Job: carry 0.4 A from the lower electrode of a blotting unit to a plug on top of the tray's rear wall. Measure from the axis of the electrode's M3 terminal screw, at the plate's back, along the line to the plug.

The plug has an M3 shank at 26.1 mm and clamps the link onto a metal bush. The wall's top is 12 mm above the plate's back, give or take the tolerance of plastic sheet, and the link may not stand above it. A channel in that top, 10 mm wide and 0.5 mm deep, runs from the notch to 5 mm past the plug's axis, and the bush ends level with its floor. Under the plate there is 1 mm of depth, shared with a layer of sealant. The plate ends at 12.7 mm and the wall's face is at 17.3 mm, both 10° off square to that line. A round notch, 16 mm across and centred at 12.7 mm, is cut into the wall over its full height.

The link is potted, but buffer may seep in, and it is the negative pole. Quantity: 300 a year.

A thin strip can follow this path and still give when the wall's height varies. It is 316 steel, 7 mm wide and 0.5 mm thick, laser-cut, bent twice, tumbled and passivated. Steel is not dissolved at the negative pole.

The first leg lies against the plate's back and leaves 0.5 mm of the depth below it for sealant. The riser stands at 18.5 to 19 mm, inside the notch and at least 0.6 mm behind the wall's face, so sealant can cover it. The upper leg ends flush with the wall's top. Both bends have an inner radius of 0.5 mm.

The 3.4 mm holes clear the M3 threads at each end, and the ends are rounded about them. At a hole the section is (7 − 3.4) × 0.5 = 1.8 mm², so 0.4 A gives only 0.22 A/mm².

The model, in build123d:

```python
"""Cathode link. A soft strip from the plate's back to the plug; it bends to suit the thickness of the rail's sheet."""

from math import dist
from build123d import *

THICK = 12
BASE, RAIL_W = 254, 17.5
RAIL_AT = (BASE - RAIL_W) / 2
SCREW_AT = 92.5
TERMINAL_X = 68.5
CATHODE_PLUG_X = 73
STRAP_W = 7
STRAP_T = 0.5
STRAP_R = 0.5
STRAP_HOLE = 3.4
RISER_AT = 18.5
CATHODE_SCREW, CATHODE_PLUG = (TERMINAL_X, SCREW_AT), (CATHODE_PLUG_X, RAIL_AT)
CATHODE_LINK_L = dist(CATHODE_SCREW, CATHODE_PLUG)

low, high = -STRAP_T / 2, THICK - STRAP_T / 2
with BuildPart() as strap:
    with BuildSketch(Plane.XZ):
        with BuildLine():
            FilletPolyline((-STRAP_W, low), (RISER_AT - low, low), (RISER_AT - low, high), (CATHODE_LINK_L + STRAP_W, high),
                           radius=STRAP_R + STRAP_T / 2)
        trace(line_width=STRAP_T)
    extrude(amount=STRAP_W, both=True)
    with BuildSketch():
        SlotCenterPoint((CATHODE_LINK_L / 2, 0), (0, 0), STRAP_W)
    extrude(amount=2 * THICK, both=True, mode=Mode.INTERSECT)
    with Locations((0, 0), (CATHODE_LINK_L, 0)):
        Hole(STRAP_HOLE / 2)

result = strap.part
```
